The front of a mill-drill's head needs a small plate to carry the machine's name, centred on the spindle axis and 76 mm above the head's underside; the lettering is applied afterwards. The painted iron face is flat for a width of 71 mm between two bevelled corners and ends 111.5 mm up. When the clear 3 mm guard is screwed on in its upper position, its wall lies against this face up to 61.7 mm and a 46 mm wide tab up to 87 mm, so the tab covers part of the plate; there is no other load, only oil, swarf and wiping, and 3,000 plates are needed a year.

What limits this plate is the guard that is sometimes screwed on over it. I keep it to 0.5 mm thick, so the guard's tab is lifted no more than that from the iron.

It measures 70 × 24 mm. Across, that uses the flat and stays 0.5 mm inside the bevel on each side. In height it reaches from 64 to 88 mm, so its lower edge stays 2.3 mm above the wall of the raised guard, and only the tab crosses it.

It is glued on, which is enough for a plate that is only wiped.

Aluminium sheet does not rust under oil and fingerprints. The outline is cut by laser with 1 mm corners, tumbled to take off the burr, and painted as a ground for the name.

The part in CadQuery (millimetres):

```python
"""Name plate."""

import cadquery as cq

PLATE_T = 0.5
NAME_PLATE_SIZE = (70, 24)


def blank_plate(width, high):
    return (
        cq.Workplane("XY")
        .rect(width, high)
        .extrude(PLATE_T)
        .edges("|Z")
        .fillet(1)
    )


result = blank_plate(*NAME_PLATE_SIZE)
```
